Inside a reception robot's chest, one frame holds both arms and the neck on the hip plate, whose top is 850 mm above the floor and takes M4 screws at x ±85, y −14, 12 and 38 mm from the neck axis (y rearward). Three bearing housings, each with a 41 mm spigot and four M4 on a 49 mm circle, seat at x ±102 (axis y 6, height 1,033) and, for the neck, at height 1,104; each shoulder brings up to 10 N m of bending. Two arm servos (middle x ±53, axis y 37, height 954) are screwed against a plane at y 54 and must shift 3 mm in height to tighten their belts, whose pull of up to 280 N is taken by a pin at each servo axis; the neck's drive, a computer and the outer shells are screwed to the same plane, to layout, cables pass to its rear, and 50 frames are needed a year. Each side also takes two M4 screws that stop its arm (y −24 and 36, height 1,013); the plane at y 54 takes two M4 posts that stop the neck (x ±46, height 1,074.5) and two M8 switches that sense the arms' position (x ±72.5, height 1,033).

Three bearing seats on two crossing directions have to stay in line, so I fold the frame from one blank of 3 mm S355 instead of joining several plates. A back sheet carries the servos, two sides carry the shoulders, a deck carries the neck, and a foot under each side takes three of the hip screws.

Each belt's pin is screwed to the same side sheet as its shoulder housing. The 280 N then run along that one sheet and don't try to open a bend.

The servo holes in the back are slots with 3 mm of travel, so that each servo can follow its pin when the belt is tightened. Two slots of 70 × 20 mm let the cables through.

Feet, sides and deck are bent in that order. Holes that need a true position are drilled and tapped in a jig afterwards, since bends scatter. Zinc plating is enough indoors.

CAD program (build123d, mm):

```python
"""Torso frame. Lies on its back: x is across the robot, y its height above the floor, z points forward from the back sheet's rear face, which is 57 mm behind the neck axis. It stands on a foot under each side."""

import math
from types import SimpleNamespace as Sizes
from build123d import *

SHOULDER_Y = 6
SHOULDER_Z = 1033
LEFT, RIGHT = 1, -1
SIDES = (LEFT, RIGHT)
ARM_RANGES = ((-43, 183), (0, 90), (-135, 60), (0, 100), (-90, 120))  # from the hanging arm; forward and outward count plus
CHEST_TOP, CHEST_HALF = 1148, 146
CLEAR = {2: 2.4, 2.5: 2.9, 3: 3.4, 4: 4.5, 5: 5.5, 6: 6.6, 2.9: 3.3, 3.9: 4.4}
FINE = {2.5: 2.7, 4: 4.3}
SLIP = 0.2
LARGE = Sizes(length=58.5, width=33.5, height=44, horn_d=28, horn_t=4, pilot=8, pcd=20, thread=3, rear_disc=True, face=((22, 11), (37.5, 11)), side=[(x, z) for x in (6, 32) for z in (-12, 12)])
STANDARD = Sizes(length=42, width=24, height=32, horn_d=22, horn_t=5, pilot=8, pcd=14, thread=2.5, rear_disc=True, face=((12, 8.5), (26.5, 8.5)), side=[(14, 0), (25, 0)])
UNITS = {"Wheel driver": (60, 120, 32), "Motion computer": (54, 84, 26), "Converter": (44, 84, 30), "Logic converter": (44, 64, 24), "Main computer": (72, 84, 14)}
HIP_Z = 846
HIP_T = 4
FRAME_T, FRAME_Y, FRAME_X = 3, 54, 99  # the last two: inner faces of back and sides
FRAME_FOOT_W, FRAME_FOOT_L, FRAME_DECK_W, FRAME_SIDE_TOP, FRAME_REACH = 20, 72, 84, 1072, 82
FRAME_SCREWS = [(x, y) for x in (-85, 85) for y in (-14, 12, 38)]
SHELL_SCREWS = [(x, z) for x in (-86, 86) for z in (872, 1084)]
COMPUTER_Z = 950
FRAME_SLOTS_Z, FRAME_SLOT, SETTING = (878, 1020), (70, 20), 3  # the last: length of the slots that set belts and gears
HOUSING_L = 44
HOUSING_PILOT_D = 41
HOUSING_PILOT_L = 2
HOUSING_PCD = 49
HUB_L = 26
HUB_BOSS = 6
BELT_PITCH = 3
BELT_L = 360
PULLEY_W = 13
PULLEY_TEETH = (30, 90)
MODULE = 1
GEAR_TEETH = (30, 57)
PIN_D = 10
PIN_SCREWS = [(y, -9) for y in (-9, 9)]
CAM_T = 3
HOME_D = 8
STOP_R = 36
STOP_HEAD_D = 7
STOP_POST_X = 46
FRAME_DECK_Z = CHEST_TOP - HOUSING_L - FRAME_T
BEARING_X = CHEST_HALF - HOUSING_L - HOUSING_PILOT_L  # inner end of a shoulder's bearings
GEAR_Z = CHEST_TOP - HOUSING_L - HOUSING_PILOT_L - HUB_L
TOP = (Align.CENTER, Align.CENTER, Align.MAX)
ORIGIN = [(0, 0)]


def circle_of(pcd, count=4, start=45):
    return [(pcd / 2 * math.cos(a), pcd / 2 * math.sin(a)) for a in (math.radians(start + 360 * k / count) for k in range(count))]


def corners(x, y, at=(0, 0)):
    return [(at[0] + i * x / 2, at[1] + j * y / 2) for i in (-1, 1) for j in (-1, 1)]


def spots(axis, at, out, points):
    """Places on the plane square to an axis, facing out (1 or -1) along it. points: the two other coordinates, in the order x, y, z."""
    k = "xyz".index(axis)
    turn = {"x": Rot(0, 90 * out, 0), "y": Rot(-90 * out, 0, 0), "z": Rot(90 - 90 * out, 0, 0)}[axis]
    return [Pos(*p[:k], at, *p[k:]) * turn for p in points]


def holes(places, d, depth):
    """Holes into the faces at these places."""
    with Locations(*places):
        Cylinder(d / 2, depth, align=TOP, mode=Mode.SUBTRACT)


def flange(at, heading, width, length, t, radius, angle=90):
    """A bend and its leg, on the edge of a sheet that lies on z = 0. It starts at a point, heading so many degrees from +x; a minus angle folds down."""
    way = 1 if angle > 0 else -1
    centre = Vector(0, t + radius if angle > 0 else -radius)
    arm = lambda r, part: centre + Vector(0, -way * r).rotate(Axis.Z, angle * part)
    leg = Vector(length, 0).rotate(Axis.Z, angle)
    with BuildPart() as part:
        with BuildSketch(Plane.XZ):
            with BuildLine():
                for r in (radius, radius + t):
                    ThreePointArc(arm(r, 0), arm(r, 0.5), arm(r, 1))
                Line(arm(radius, 0), arm(radius + t, 0))
                Polyline(arm(radius, 1), arm(radius, 1) + leg, arm(radius + t, 1) + leg, arm(radius + t, 1))
            make_face()
        extrude(amount=width / 2, both=True)
    return Pos(*at) * Rot(0, 0, heading) * part.part


def unit_holes(name):
    width, length, _ = UNITS[name]
    return corners(width - 12, length + 10)


def moved(points, at):
    return [(at[0] + x, at[1] + y) for x, y in points]


PULLEY_R = [teeth * BELT_PITCH / (2 * math.pi) for teeth in PULLEY_TEETH]
STRAIGHT = BELT_L - math.pi * sum(PULLEY_R)
BELT_SPAN = (STRAIGHT + math.sqrt(STRAIGHT ** 2 - 8 * (PULLEY_R[1] - PULLEY_R[0]) ** 2)) / 4
LIFT_Y = FRAME_Y - LARGE.width / 2  # axis of the servo that lifts an arm
LIFT_Z = SHOULDER_Z - math.sqrt(BELT_SPAN ** 2 - (LIFT_Y - SHOULDER_Y) ** 2)
PULLEY_X = BEARING_X - HUB_BOSS - PULLEY_W
LIFT_X = PULLEY_X - 2 - LARGE.horn_t - LARGE.height / 2
TURN_Y = FRAME_Y - 2 * FRAME_T - STANDARD.width / 2  # axis of the servo that turns the head
TURN_X = math.sqrt((MODULE * sum(GEAR_TEETH) / 2) ** 2 - TURN_Y ** 2)  # off the middle, so that sliding it sets the backlash
LIFT_SCREWS = [(side * LIFT_X + across, LIFT_Z - along) for side in SIDES for along, across in LARGE.side]
TURN_BRACKET_Z = GEAR_Z - STANDARD.horn_t
TURN_SCREWS = [(x, z) for x in (-27, 8) for z in (-11, -22)]  # from the bracket's origin
HOME_X = BEARING_X - HUB_L - CAM_T / 2
STOP_LEAD = 180 - sum(ARM_RANGES[0]) / 2  # degrees from the key to the pulley's stop screw, which is on top in the middle of the range
STOP_SPREAD = math.radians(ARM_RANGES[0][0] + STOP_LEAD) - 2 * math.asin(STOP_HEAD_D / 2 / STOP_R)
STOP_SCREWS = [(SHOULDER_Y + way * STOP_R * math.sin(STOP_SPREAD), SHOULDER_Z - STOP_R * math.cos(STOP_SPREAD)) for way in (-1, 1)]  # for the lowest and the highest pitch
STOP_POSTS = [(side * STOP_POST_X, GEAR_Z - CAM_T / 2) for side in SIDES]

t, foot, depth = FRAME_T, HIP_Z + HIP_T, FRAME_Y + FRAME_T
with BuildPart() as frame:
    with BuildSketch() as back:
        with Locations((0, foot + 2 * t)):
            Rectangle(2 * (FRAME_X - t), FRAME_DECK_Z - foot - 3 * t, align=(Align.CENTER, Align.MIN))
        fillet(back.vertices().group_by(Axis.Y)[-1], 8)
        with Locations(*[(0, z) for z in FRAME_SLOTS_Z]):
            SlotOverall(*FRAME_SLOT, mode=Mode.SUBTRACT)
        with Locations(*LIFT_SCREWS):  # to tighten the belts
            SlotCenterToCenter(SETTING, CLEAR[3], rotation=90, mode=Mode.SUBTRACT)
        with Locations(*moved(TURN_SCREWS, (TURN_X, TURN_BRACKET_Z))):  # to set the backlash
            SlotCenterToCenter(SETTING, FINE[4], mode=Mode.SUBTRACT)
    extrude(amount=t)
    for side in SIDES:
        add(flange((side * (FRAME_X - t), (foot + 2 * t + FRAME_SIDE_TOP) / 2), 90 - 90 * side, FRAME_SIDE_TOP - foot - 2 * t, FRAME_REACH, t, t))
        edge = Pos(side * (FRAME_X + t), foot + 2 * t, 3 * t + FRAME_FOOT_L / 2) * Rot(0, -90 * side, 0)
        add(edge * flange((0, 0), -90, FRAME_FOOT_L, FRAME_FOOT_W, t, t))
    add(flange((0, FRAME_DECK_Z - t), 90, FRAME_DECK_W, FRAME_REACH + 3, t, t))
    fillet([e for e in frame.edges() if abs(e.length - t) < 0.01 and e.center().Z > 50 and abs(e.center().Y - foot - 2 * t) > 1], 8)
    seats = [*(p for side in SIDES for p in spots("x", side * (FRAME_X + t), side, [(SHOULDER_Z, depth - SHOULDER_Y)])), *spots("y", FRAME_DECK_Z + t, 1, [(0, depth)])]
    holes(seats, HOUSING_PILOT_D + SLIP, t)
    holes([seat * Pos(*p) for seat in seats for p in circle_of(HOUSING_PCD)], CLEAR[4], t)
    holes(spots("y", foot, -1, [(x, depth - y) for x, y in FRAME_SCREWS]), CLEAR[4], t)
    for side in SIDES:  # for the pulley pin and its screws, and for the stop screws
        for points, d in ((ORIGIN, PIN_D + SETTING + 1), (PIN_SCREWS, 4)):
            holes(spots("x", side * (FRAME_X + t), side, [(LIFT_Z + z, depth - LIFT_Y - y) for y, z in points]), d, t)
        holes(spots("x", side * (FRAME_X + t), side, [(z, depth - y) for y, z in STOP_SCREWS]), 4, t)
    for points, d in ((SHELL_SCREWS, CLEAR[3.9]), (STOP_POSTS, 4), ([(side * HOME_X, SHOULDER_Z) for side in SIDES], HOME_D + SLIP), (moved(unit_holes("Main computer"), (0, COMPUTER_Z)), 3)):
        holes(spots("z", t, 1, points), d, t)

result = frame.part
```
